- Job: a removable, coolant-tight hood over a motor's encoder, which also carries the feedback receptacle.
- Datum: mouth plane z = 0, shaft axis, y up.
- Seat: flat face with a 1 mm gasket, four M4 screws on a 109 circle at 45°. A round platform, 89.84 mm across, stands 2.7 into the mouth.
- Inside: a board 82 mm across near z 12, and wires back to z 37.3.
- Receptacle: faces up on a pad at y 65, centred at z 23.2. Flange 38.1 square, M3 screws on a 29.4 square reaching 5.2 in, barrel 29 across; barrel and solder cups reach 13 down.
- Length limit 44.2 mm from the mouth, which keeps the whole motor within 245. IP67. 12,000 a year.

A deep hood with a side tower and thin walls suits die casting, here in A380. Walls are about 3.2 mm, and all inner faces are drafted toward the mouth, so one core forms hood and tower.

The inside runs to 40.8, past the wires, and the hood ends at 44. The mouth is turned to 90 mm for 3.5, which centres it on the platform with 0.08 mm of play all round.

The tower is about 42 mm wide, enough for the receptacle's flange. Its pad is milled flat at y 65, with a 30 mm hole for the barrel. M3 threads through the roof, about 4 mm thick, would leak, so two rails thicken the metal beside the barrel to at least 8.2 mm. The threads are 6 deep and stay blind, with just under 1 mm left below the drill point. Ten low fins run along each flank.

The part in CadQuery (millimetres):

```python
"""Encoder cover."""

from math import acos, cos, dist, radians, sin, tan
import cadquery as cq

SIDE = 180
HALF = SIDE / 2
STOCK = 0.6  # left on die castings where they are machined
CLEAR = {3: 3.4, 4: 4.5, 5: 5.5, 8: 9}  # clearance holes
PITCH = {3: 0.5, 4: 0.7, 5: 0.8, 8: 1.25}
TAP_DRILL = {3: 2.5, 4: 3.3, 8: 6.8}
FRAME_END = 113
COVER_SEAT = 8
PLATFORM_R = 45
GASKET_SET = 0.8
HOOD_AT = FRAME_END + COVER_SEAT + GASKET_SET
HOOD_L = 44
HOOD_R = 47.6
HOOD_WALL = 3.2
HOOD_RIM_R = 56
HOOD_RIM_T = 4
HOOD_PILOT_L = 3.5
HOOD_SCREW_R, HOOD_EAR_R, HOOD_FINS, HOOD_FIN_PITCH = 54.5, 6.5, 10, 6
TOWER_W, TOWER_TOP, TOWER_L, TOWER_WALL = 43, 65, 43, 3.2
RAIL_X, RAIL_DEEP, RAIL_THREAD = 11.8, 8.2, 6  # two rails keep the receptacle's screw holes blind
SIGNAL, SIGNAL_AT = (38.1, 29.4, 31.75, 29), 145  # MS3102E20, 1 1/4-18 UNEF
BARREL_L = 8
CUP_L = 5
BARREL_PLAY = 0.5


def polar(r, angle):
    return r * cos(radians(angle)), r * sin(radians(angle))


def circle_of(r, count, start=0):
    return [polar(r, start + 360 * k / count) for k in range(count)]


def square_of(spacing):
    return [(x * spacing / 2, y * spacing / 2) for x, y in ((1, 1), (-1, 1), (-1, -1), (1, -1))]


def blended(corners):
    """Each corner (x, y) or (x, y, radius) of a closed outline as one point, or as the start, middle and end of its arc."""
    out = []
    for before, (x, y, *radius), after in zip(corners[-1:] + corners[:-1], corners, corners[1:] + corners[:1]):
        here = cq.Vector(x, y)
        if not radius:
            out.append([(x, y)])
            continue
        a, b = ((cq.Vector(*other[:2]) - here).normalized() for other in (before, after))
        half = acos(a.dot(b)) / 2
        leg, rise = radius[0] / tan(half), radius[0] / sin(half) - radius[0]
        out.append([(p.x, p.y) for p in (here + a * leg, here + (a + b).normalized() * rise, here + b * leg)])
    return out


def outline(corners, plane="XY"):
    """A closed wire through corners (x, y) or (x, y, radius)."""
    spots = blended(corners)
    here = spots[-1][-1]
    wire = cq.Workplane(plane).moveTo(*here)
    for spot in spots:
        if dist(here, spot[0]) > 1e-6:
            wire = wire.lineTo(*spot[0])
        if len(spot) == 3:
            wire = wire.threePointArc(spot[1], spot[2])
        here = spot[-1]
    return wire.close()


def turned(corners):
    """A half section (radius, z), revolved about Z."""
    return outline(corners, "XZ").revolve(360, (0, 0, 0), (0, 1, 0))


def tapped_hole(d, thread):
    """A blind tapped hole that goes down from z = 0."""
    core, drilled = TAP_DRILL[d] / 2, thread + 2 * PITCH[d]
    return turned([(0, 0), (d / 2, 0), (d / 2, -thread), (core, -thread), (core, -drilled), (0, -drilled - core * tan(radians(20)))])


def upright(y, z, x=0):
    """A level plane at height y, with its normal up and its own y toward the mouth."""
    return cq.Plane(origin=(x, y, z), xDir=(1, 0, 0), normal=(0, 1, 0))


HOOD_SCREWS = circle_of(HOOD_SCREW_R, 4, 45)


def hood_rim(z, top):
    rim = (
        cq.Sketch()
        .circle(HOOD_RIM_R)
        .push(HOOD_SCREWS)
        .circle(HOOD_EAR_R)
        .reset()
        .push([(0, top / 2)])
        .rect(TOWER_W, top)
        .reset()
        .clean()
        .vertices()
        .filter(lambda v: abs(v.Center().y) > 20)
        .fillet(2)
        .reset()
    )
    return cq.Workplane("XY", origin=(0, 0, z)).placeSketch(rim)


def tower_room(floor):
    wide, roof, rail = TOWER_W / 2 - TOWER_WALL, TOWER_TOP - TOWER_WALL - 0.8, TOWER_TOP - RAIL_DEEP
    half = [(wide, floor, 2), (wide, rail, 2), (RAIL_X, rail, 1.5), (RAIL_X, roof, 2)]
    return half + [(-x, y, r) for x, y, r in half[::-1]]


def hood_casting():
    s, inner, end = STOCK, HOOD_R - HOOD_WALL, HOOD_L - HOOD_WALL
    casting = hood_rim(-s, TOWER_TOP + 1.1).extrude(HOOD_RIM_T + s, taper=2)
    casting = casting.union(
        turned([(0, 1), (HOOD_R + 2, 1), (HOOD_R + 2, HOOD_RIM_T), (HOOD_R, HOOD_RIM_T, 1.5), (HOOD_R - 0.6, HOOD_L - 3, 3), (30, HOOD_L, 30), (0, HOOD_L)])
    )
    tower = (
        cq.Workplane("XY", origin=(0, TOWER_TOP + 0.9 - 16, 1))
        .placeSketch(cq.Sketch().rect(TOWER_W - 0.6, 32).vertices().fillet(2).reset())
        .extrude(TOWER_L - 1, taper=0.8)
    )
    casting = casting.union(tower)
    cone = turned([(0, 0), (HOOD_RIM_R - 0.5, 0), (HOOD_RIM_R - 1.5, HOOD_L), (0, HOOD_L)])
    for k in range(HOOD_FINS):
        y = (k - (HOOD_FINS - 1) / 2) * HOOD_FIN_PITCH
        fin = outline([(y - 1.45, 3), (y + 1.45, 3), (y + 0.85, HOOD_L - 6, 0.6), (y - 0.85, HOOD_L - 6, 0.6)], "YZ").extrude(HOOD_RIM_R, both=True)
        casting = casting.union(fin.intersect(cone))
    casting = casting.cut(turned([(0, -1), (inner + 0.1, -1), (inner - 0.7, end - 2.6, 1.5), (29, end, 30), (0, end)]))
    room = outline(tower_room(30)).extrude(end - 0.2, taper=1.2).translate((0, 0, -1))
    return casting.cut(room)


pad = upright(TOWER_TOP, SIGNAL_AT - HOOD_AT)
screw_hole = tapped_hole(3, RAIL_THREAD).val()
cover = (
    hood_casting()
    .cut(turned([(0, -1), (HALF, -1), (HALF, 0), (PLATFORM_R + 0.4, 0), (PLATFORM_R, 0.4), (PLATFORM_R, HOOD_PILOT_L), (0, HOOD_PILOT_L)]))
    .cut(cq.Workplane("XY", origin=(0, 0, -1)).pushPoints(HOOD_SCREWS).circle(CLEAR[4] / 2).extrude(HOOD_L + 2))
    .cut(cq.Workplane(pad).rect(2 * TOWER_W, 2 * TOWER_L).extrude(3))
    .cut(cq.Workplane(pad).circle(SIGNAL[3] / 2 + BARREL_PLAY).extrude(-(BARREL_L + CUP_L)))
    .cut(cq.Workplane(pad).pushPoints(square_of(SIGNAL[1])).eachpoint(lambda loc: screw_hole.moved(loc), True))
)

result = cover
```
